An indoor robot scans the space ahead through a 19 mm slot above the front of its base. This part holds the scanner at the slot's height above the steel chassis plate. 200 are needed a year.

Datum: the point on the plate's top under the scanner's centre.

- Scanner: 130 g, base 56 mm square, underside 56 mm above the plate, with four M3 threads from below on a 43 mm square.
- Plate: four M4 threads, 96 mm apart across the robot and 28 mm fore and aft.
- Room: 65 mm to each side; 35 mm to the rear, where a battery clamp begins.
- Load: the scanner's weight, and stops at 1.7 m/s².
- The scanner must sit level, and come out as a unit with this part from above.
- Dry indoor air.

The load is tiny: 0.13 kg at 1.7 m/s² is 0.2 N. What counts is a level seat at the right height, so one folded strip is enough. It is 2 mm DC01 sheet, laser-cut, folded and zinc-plated.

The section is a hat, 56 mm long fore and aft like the scanner's base. The top is 74 mm across and its upper face lies 56 mm above the plate. Two legs run down to feet that turn outward and end 58 mm from the middle, inside the 65 mm allowed.

With the feet outside, their 4.5 mm holes lie 48 mm from the middle, 11 mm outside the legs, so a driver reaches all four screws from above. The 3.4 mm holes in the top take the scanner's screws from below, on the bench, before the unit goes in. All four folds are parallel and square, which suits a plain press brake.

CAD program (FreeCAD, mm):

```python
"""Lidar bracket."""

import FreeCAD as App
import Part
from FreeCAD import Vector

CLEAR = {3: 3.4, 4: 4.5, 5: 5.5, 6: 6.6}  # clearance holes
CHASSIS_Z = 70
CHASSIS_T = 5
FLOOR_Z = CHASSIS_Z + CHASSIS_T
LIDAR_Z = 131
LIDAR_W = 56
LIDAR_PITCH = 43
LIDAR_FEET = (96, 28)
SHEET = 2


def both_sides(points):
    """Points of the right half, and their mirror images in return."""
    return [*points, *((-x, y) for x, y in points[::-1])]


def rounded(shape, corners, radius):
    """Fillet the edges along y at corners of the section, on both sides."""
    spots = [Vector(x, 0, z) for x, z in both_sides(corners)]
    edges = [e for e in shape.Edges if any(e.CenterOfMass.distanceToPoint(p) < 1e-4 for p in spots)]
    return shape.makeFillet(radius, edges)


def grid(pitch_x, pitch_y, x=0, y=0):
    return [(x + i * pitch_x / 2, y + j * pitch_y / 2) for i in (1, -1) for j in (1, -1)]


def pierce(spots, d, deep=100):
    """Holes through the piece that is being built, at points of the plan."""
    return [Part.makeCylinder(d / 2, 2 * deep, Vector(x, y, -deep)) for x, y in spots]


leg, top = LIDAR_FEET[0] / 2 - 12, LIDAR_Z - FLOOR_Z - SHEET / 2
upper = [(leg + 22, SHEET), (leg + SHEET / 2, SHEET), (leg + SHEET / 2, top + SHEET / 2)]
lower = [(leg + 22, 0), (leg - SHEET / 2, 0), (leg - SHEET / 2, top - SHEET / 2)]

outline = [Vector(x, -LIDAR_W / 2, z) for x, z in both_sides(upper) + both_sides(lower)[::-1]]
section = Part.Face(Part.makePolygon(outline + outline[:1]))
bracket = section.extrude(Vector(0, LIDAR_W, 0))

# the inner radius of the bends is one thickness
bracket = rounded(bracket, [upper[1], lower[2]], SHEET)
bracket = rounded(bracket, [lower[1], upper[2]], 2 * SHEET)

bracket = bracket.cut(pierce(grid(*LIDAR_FEET), CLEAR[4]) + pierce(grid(LIDAR_PITCH, LIDAR_PITCH), CLEAR[3]))

result = bracket
Part.show(result)
```
